- Holds together the two halves of a ball bearing's cage, for good. Nine per bearing, 4,500,000 a year.
- Datum: the plane where the halves meet, flat on flat.
- Each half is steel strip 0.8 mm thick with a 1.5 mm hole, the two holes in line.
- The flat around each hole reaches 1.46 mm from its centre; beyond that the strip bends away.
- Before closing, the rivet must stay in one half by itself while that half is handled. The other half is then laid against it, with balls and rings already in place.
- Both outer sides can be reached by a press tool.
- In use, balls pushing on the pocket walls try to part the halves, at cage speeds up to 4,000 r/min. No force is set: prove it by a speed test.
- Oil, up to 100 °C.

The second head has to be formed beside finished balls and raceways, so the rivet must be soft enough to close in one press stroke. It is cold headed from C10C wire and tumbled.

Under the first head is a neck of 1.58 mm, 0.08 mm over the hole, which grips the first half during handling. The neck is 0.6 mm long and then tapers to 1.5 mm at the joint, so the oversize part never enters the second half. There the set shank fills the 1.5 mm hole, which leaves the halves no room to slide.

Both heads are domes, 2.4 mm across and 0.7 mm high. Their 1.2 mm radius stays 0.26 mm short of where the strip starts to bend, so they seat on flat metal. The set rivet is 3.0 mm long overall: 1.6 mm of strip and two heads.

CAD program (FreeCAD, mm):

```python
"""Rivet. As set: the neck is tight in the upper cage half; the shank fills the lower one's hole and has a second head."""

import math

import FreeCAD as App
import Part
from FreeCAD import Vector

STRIP = 0.8
RIVET_HOLE_D = 1.5
HEAD_D, HEAD_H = 2.4, 0.7  # of the rivets
NECK_D, NECK_H = RIVET_HOLE_D + 0.08, 0.6  # under the first head: a press fit in one cage half

# a point halfway along the domed profile of a head
head_r = ((HEAD_D / 2) ** 2 + HEAD_H**2) / (2 * HEAD_H)
half_angle = math.atan2(HEAD_H, HEAD_D / 2)
mid_x = head_r * math.sin(half_angle)
mid_z = STRIP + HEAD_H - head_r * (1 - math.cos(half_angle))

top = Vector(0, 0, STRIP + HEAD_H)
bottom = Vector(0, 0, -STRIP - HEAD_H)
side = [
    Vector(HEAD_D / 2, 0, STRIP),
    Vector(NECK_D / 2, 0, STRIP),
    Vector(NECK_D / 2, 0, STRIP - NECK_H),
    Vector(RIVET_HOLE_D / 2, 0, 0),
    Vector(RIVET_HOLE_D / 2, 0, -STRIP),
    Vector(HEAD_D / 2, 0, -STRIP),
]
profile = Part.Wire(
    [Part.Arc(top, Vector(mid_x, 0, mid_z), side[0]).toShape()]
    + Part.makePolygon(side).Edges
    + [
        Part.Arc(side[-1], Vector(mid_x, 0, -mid_z), bottom).toShape(),
        Part.LineSegment(bottom, top).toShape(),
    ]
)

result = Part.Face(profile).revolve(Vector(0, 0, 0), Vector(0, 0, 1), 360)
Part.show(result)
```
